Four propellers of a small camera drone need a barrier against people and walls, and the aircraft lands on the same piece. Sizes are in mm from the rotors' centre, heights from the ground. The propellers are 63.5 across, at (±38.9, ±38.9), with tips about 20 high. Four posts come down 32.3 out on both axes; their 4 wide feet end at height 21 and take M2 screws from below. A sensor 22 x 10.6 sits 4 ahead of centre at height 12.7, on two 2 mm screws 17.2 apart; its eyes reach down to 8.1 and need a clear 30 degree cone. At the rear a power plug, 10.2 wide and 5.2 high, lies from 55.2 to 66.4 aft with its underside at 22 (grooved 0.4 deep at 61.4, where a 2.5 wide cable tie straps it to its seat), and is pushed and pulled at each battery change. Landings bring up to 200 N over the whole piece. It works outdoors from -20 to 60 °C, within 170 square; 20,000 a year.

Rings, feet, sensor cup and plug seat can all draw vertically, so I make them one moulding in two plates without slides. PA6-GF30 gives the thin rings stiffness.

Each ring is 1.3 mm thick with a 67.2 mm bore, flaring to a 75.2 mm lip that leads air in. The blade tips clear the flare by about 2.1 mm. That is a compromise, as a hard knock can still push a ring onto a blade. The rings also shield people from the side only: fingers can reach the blades from above and below through the open 67.2 mm bores. A grille close enough to stop them would cost thrust. The aircraft must therefore carry a warning to keep fingers out of the rings while the battery is plugged in, and, as the plug sits between the two rear rings, to handle it only with the motors disarmed and the propellers still. The guard's free flats are only about 4.5 mm wide, too narrow for that text, so I ask the canopy's designer to mould it into the canopy's flat roof, in raised letters 2.5 mm high on an area of 22 x 34 mm. There it can be read from above as the plug is handled. It only warns: the bores stay open, and a careless finger can still be cut. Neighbouring lips stand 2.6 mm apart, joined by webs, ties and the post seats.

The feet taper down from the webs and are hollow from above to height 9.5, which keeps their walls thin there. The tips below are solid and up to about 4 mm thick, so they cool slowly and may hold voids. Each post foot sinks into a seat with a 2.6 mm floor. The sensor's cup hangs on three keels, 7.5 mm off the ground, with an 11.4 x 7.4 mm window. On the rear web, a sill takes the plug's push and a rib in its recess takes the pull, as long as the cable tie holds the plug down on it.

The part in CadQuery (millimetres):

```python
"""Guard. Four flared ducts, bridged by webs with feet; the belly pod hangs on three keels."""

from math import atan2, cos, radians, sin, sqrt, tan
import cadquery as cq

DIAGONAL = 110
ARM = DIAGONAL / 2 / sqrt(2)
PLATE_Z = 33
ROTORS = {"front left": (1, -1), "front right": (-1, -1), "rear right": (-1, 1), "rear left": (1, 1)}
POST_RADIUS = 32.3
POST_L = 12
POST_Z = PLATE_Z - POST_L
POSTS = [(POST_RADIUS, 0), (0, POST_RADIUS), (-POST_RADIUS, 0), (0, -POST_RADIUS)]
M2_CLEAR = 2.2
PILOT_D = 1.6
BOSS_D = 4.2
DRAFT = 1
CORNER_R = 2.5
RING_Z, RING_TOP, RING_BORE, RING_WALL = 14.5, 22, 33.6, 1.3
LIP_R, LIP_T, LIP_LAND, FLARE_Z, FLARE_R = 37.6, 0.8, 0.6, 18, 4.3
WEB_TOP, WEB_IN, WEB_OUT, WEB_HALF, WEB_BLEND = 21.8, 54, 58.5, 12.4, 4
FOOT_TIP, FOOT_ROOT = 2.3, 4.9
FOOT_POCKET = [(4.6, WEB_TOP), (4.4, 16.5), (3.4, 15), (2.4, 9.5)]
GUARD_WALL = 1.2
GUARD_R, BOSS_R = GUARD_WALL / 2, 0.25  # inside corners; the roots of the pod's bosses
WEB_CORE, WEB_CORE_D, WEB_CORE_Z = 7, 2, 19.6  # cored from below beside each foot
TIE_RADIUS, TIE_T, TIE_Z = 44.6, 1.6, 17.5
SEAT_Z, SEAT_L, SEAT_D = 18.4, 6.8, 4.4
POD_Y, POD_W, POD_L, POD_CORNER, POD_Z, POD_TOP = -4, 25.8, 14.2, 3, 7.5, 15.5
KEEL_Z = 10  # above the pod's rounded edge
KEEL = [(10.4, KEEL_Z), (17, KEEL_Z), (27.6, SEAT_Z), (29.6, SEAT_Z), (29.6, WEB_TOP), (27, WEB_TOP), (19, POD_TOP), (10.4, POD_TOP)]
KEEL_T, KEEL_ANGLES = 1.5, (0, 180, 270)
GATE_Y, GATE_D = -28.3, 1.4
FLOW_Z, FLOW_SCREW_X, FLOW_WINDOW = 12.7, 8.6, (11.4, 7.4)
CRADLE_END, CRADLE_CHEEK, CRADLE_SILL, CRADLE_DIVIDER, CRADLE_PLAY = 64.6, (57.4, 3), (8.6, 0.9), (1.2, 4), 0.1  # cheek: front, height; sill and divider: width, height
XT30 = (10.2, 11.2, 5.2)
XT30_WAIST = 0.4
TIE_W = 2.5
XT30_TIE_Y = 61.4


def both_ways(half):
    """An outline from its right half."""
    return [*half, *[(-u, v) for u, v in reversed(half)]]


def rounded(width, height, radius):
    return cq.Sketch().rect(width, height).vertices().fillet(radius)


def around(part, angles=(0, 90, 180, 270)):
    """Copies of a part, turned about the guard's axis."""
    turned = [part.rotate((0, 0, 0), (0, 0, 1), a) for a in angles]
    return cq.Workplane(obj=cq.Compound.makeCompound([s for t in turned for s in t.solids().vals()]))


def at_rotors(part):
    """Copies of a part, one on each rotor's axis."""
    placed = [part.translate((sx * ARM, sy * ARM, 0)) for sx, sy in ROTORS.values()]
    return cq.Workplane(obj=cq.Compound.makeCompound([s for p in placed for s in p.solids().vals()]))


FLOW_SCREWS = [(s * FLOW_SCREW_X, POD_Y) for s in (1, -1)]


def duct_air():
    """The inside of the four ducts, up to the middle of their walls."""
    mid = RING_BORE + RING_WALL / 2
    air = (
        cq.Workplane("XZ")
        .polyline([(0, RING_Z), (mid, RING_Z), (mid + 0.1, FLARE_Z), (mid + 1, RING_TOP - 1.7), (LIP_R - 0.3, RING_TOP - LIP_T / 2), (LIP_R - 0.3, RING_TOP + 1), (0, RING_TOP + 1)])
        .close()
        .revolve(360, (0, 0, 0), (0, 1, 0))
    )
    return at_rotors(air)


def duct():
    lean = (FLARE_Z - RING_Z) * tan(radians(DRAFT))
    return (
        cq.Workplane("XZ")
        .moveTo(RING_BORE + RING_WALL + lean, FLARE_Z)
        .lineTo(RING_BORE + RING_WALL, RING_Z)
        .lineTo(RING_BORE, RING_Z)
        .lineTo(RING_BORE + lean, FLARE_Z)
        .radiusArc((LIP_R - LIP_LAND, RING_TOP), FLARE_R)
        .lineTo(LIP_R, RING_TOP)
        .lineTo(LIP_R, RING_TOP - LIP_T)
        .radiusArc((RING_BORE + RING_WALL + lean, FLARE_Z), -(FLARE_R - 0.8))
        .close()
        .revolve(360, (0, 0, 0), (0, 1, 0))
    )


def foot_pocket():
    lean = WEB_TOP * tan(radians(DRAFT))
    front, back = WEB_IN + GUARD_WALL, WEB_OUT - GUARD_WALL
    wedge = (
        cq.Workplane("XZ")
        .polyline([(front, WEB_TOP), (back, WEB_TOP), (back - lean, 0), (front + lean, 0)])
        .close()
        .extrude(WEB_HALF, both=True)
    )
    return (
        cq.Workplane("YZ")
        .polyline(both_ways(FOOT_POCKET[::-1]))
        .close()
        .extrude(WEB_OUT)
        .edges("|X and (not >Z)")
        .fillet(GUARD_WALL)
        .intersect(wedge)
        .faces("<X or >X")
        .edges("not >Z")
        .fillet(GUARD_R)
    )


def web(bottom):
    """Spans two ducts on +x, from its top down to that height."""
    length = WEB_OUT - WEB_IN + WEB_BLEND / 2
    bay = (
        cq.Workplane("XY", origin=(WEB_OUT + 2 * WEB_BLEND, 0, WEB_TOP))
        .placeSketch(rounded(4 * WEB_BLEND, 2 * WEB_HALF, WEB_BLEND))
        .extrude(bottom - WEB_TOP, taper=-DRAFT)
    )
    return (
        cq.Workplane("XY", origin=(WEB_IN + length / 2, 0, WEB_TOP))
        .rect(length, 2 * WEB_HALF + 2)
        .extrude(bottom - WEB_TOP, taper=DRAFT)
        .cut(bay)
    )


def bridge():
    """What joins two ducts, along +x: the post's seat, a tie and the web."""
    spans = web(RING_Z)
    for radius, length, bottom in ((TIE_RADIUS, TIE_T, TIE_Z), (POST_RADIUS, SEAT_L, SEAT_Z)):
        spans = spans.union(
            cq.Workplane("XY", origin=(radius, 0, WEB_TOP))
            .rect(length, WEB_HALF)
            .extrude(bottom - WEB_TOP, taper=DRAFT)
        )
    return spans


def foot():
    """Tapers down from the web."""
    slope = atan2(RING_Z, FOOT_ROOT - FOOT_TIP)
    reach = CORNER_R * tan(slope / 2)  # from the corner to the ends of its rounding
    root = FOOT_ROOT + reach
    neck, neck_z = FOOT_ROOT - reach * cos(slope), RING_Z - reach * sin(slope)
    return (
        cq.Workplane("YZ")
        .moveTo(-FOOT_TIP, 0)
        .lineTo(FOOT_TIP, 0)
        .lineTo(neck, neck_z)
        .radiusArc((root, RING_Z), CORNER_R)
        .lineTo(-root, RING_Z)
        .radiusArc((-neck, neck_z), CORNER_R)
        .close()
        .extrude(LIP_R + ARM)
        .edges("|X and <Z")
        .fillet(0.6)
        .intersect(web(0))
    )


def web_cores():
    cores = foot_pocket()
    depth = WEB_CORE_Z - POD_Z - 4
    for y in (-WEB_CORE, WEB_CORE):
        cores = cores.union(cq.Workplane(obj=cq.Solid.makeCone(WEB_CORE_D / 2 + 0.1, WEB_CORE_D / 2, depth, cq.Vector((WEB_IN + WEB_OUT) / 2, y, WEB_CORE_Z - depth))))
    return cores


def keel():
    side = cq.Workplane("XZ").polyline(KEEL).close().extrude(KEEL_T, both=True)
    return (
        cq.Workplane("XY", origin=(0, 0, RING_TOP))
        .rect(4 * POST_RADIUS, KEEL_T)
        .extrude(POD_Z - RING_TOP, taper=DRAFT / 2)
        .intersect(side)
    )


def pod(inset=0):
    """The cup for the flow module, or the room in it."""
    return (
        cq.Workplane("XY", origin=(0, POD_Y, POD_TOP))
        .placeSketch(rounded(POD_W - 2 * inset, POD_L - 2 * inset, POD_CORNER - inset))
        .extrude(POD_Z + inset - POD_TOP, taper=DRAFT)
        .edges("<Z")
        .fillet(GUARD_R + GUARD_WALL - inset)
    )


def rising(joined, *parts):
    """The edges where the parts meet that run up a wall, not along it."""
    own = cq.Compound.makeCompound([edge for part in parts for edge in part.edges().vals()])
    return [
        edge
        for edge in joined.edges().vals()
        if abs(edge.endPoint().z - edge.startPoint().z) > GUARD_R / 2
        and cq.Vertex.makeVertex(*edge.positionAt(0.5).toTuple()).distance(own) > 0.01
    ]


def plug_cradle():
    """Holds the XT30 behind the rear foot: a sill takes the push, a rib in the plug's recess the pull, and a divider parts the poles"""
    inner = XT30[0] / 2 + CRADLE_PLAY
    length = CRADLE_END - CRADLE_CHEEK[0]
    middle = (CRADLE_CHEEK[0] + CRADLE_END) / 2
    cradle = cq.Workplane("XY", origin=(0, middle, RING_TOP)).rect(2 * (inner + GUARD_WALL), length).extrude(-GUARD_WALL)
    for way in (-1, 1):
        cradle = cradle.union(
            cq.Workplane("XY", origin=(way * (inner + GUARD_WALL / 2), middle, RING_TOP))
            .rect(GUARD_WALL, length)
            .extrude(CRADLE_CHEEK[1], taper=DRAFT)
        )
    cradle = cradle.union(
        cq.Workplane("XY", origin=(0, XT30_TIE_Y, RING_TOP))
        .box(2 * inner + GUARD_WALL, TIE_W, XT30_WAIST, centered=(True, True, False))
    )
    for width, height in (CRADLE_SILL, CRADLE_DIVIDER):
        cradle = cradle.union(
            cq.Workplane("XY", origin=(0, WEB_IN + GUARD_WALL / 2, WEB_TOP))
            .rect(width, GUARD_WALL)
            .extrude(height, taper=DRAFT)
        )
    return cradle


bridges = around(bridge()).cut(duct_air())
ducts = at_rotors(duct())
guard = bridges.union(ducts)
roots = [
    root
    for root in rising(guard, bridges, ducts)
    if max(abs(root.positionAt(0.5).x), abs(root.positionAt(0.5).y)) < WEB_IN + GUARD_WALL
]
guard = guard.newObject(roots).fillet(GUARD_R)

guard = guard.union(around(foot())).cut(around(web_cores()))

hull = guard.union(pod())
keels = around(keel(), KEEL_ANGLES)
guard = hull.union(keels)
guard = guard.newObject(rising(guard, hull, keels)).fillet(GUARD_R)

# gate pad
guard = guard.union(cq.Workplane("XY", origin=(0, GATE_Y, WEB_TOP)).circle(GATE_D / 2).extrude(RING_TOP - WEB_TOP))

guard = (
    guard.union(plug_cradle())
    .edges(cq.selectors.NearestToPointSelector((0, WEB_OUT, RING_TOP - GUARD_WALL)))
    .fillet(GUARD_R)
)

guard = guard.cut(pod(GUARD_WALL))
floor = POD_Z + GUARD_WALL
for x, y in FLOW_SCREWS:
    guard = guard.union(cq.Workplane(obj=cq.Solid.makeCone(BOSS_D / 2, BOSS_D / 2 - 0.1, FLOW_Z - floor, cq.Vector(x, y, floor))))
guard = (
    guard.edges("%CIRCLE")
    .filter(lambda e: abs(e.radius() - BOSS_D / 2) < 1e-3 and abs(e.Center().z - floor) < 1e-3)
    .fillet(BOSS_R)
)

# cored pilot holes for thread-forming screws
pilot_depth = FLOW_Z - POD_Z
pilot_tip = PILOT_D / 2 - pilot_depth * tan(radians(0.6))
for x, y in FLOW_SCREWS:
    guard = guard.cut(cq.Workplane(obj=cq.Solid.makeCone(PILOT_D / 2, pilot_tip, pilot_depth, cq.Vector(x, y, FLOW_Z), cq.Vector(0, 0, -1))))

guard = guard.cut(
    cq.Workplane("XY", origin=(0, POD_Y, POD_Z))
    .placeSketch(rounded(*FLOW_WINDOW, 2))
    .extrude(GUARD_WALL)
)

for x, y in POSTS:
    guard = guard.cut(cq.Workplane(obj=cq.Solid.makeCone(SEAT_D / 2, SEAT_D / 2 + 0.05, RING_TOP - POST_Z, cq.Vector(x, y, POST_Z))))
    guard = guard.cut(cq.Workplane("XY", origin=(x, y, SEAT_Z)).circle(M2_CLEAR / 2 + 0.1).extrude(POST_Z - SEAT_Z))

result = guard
```
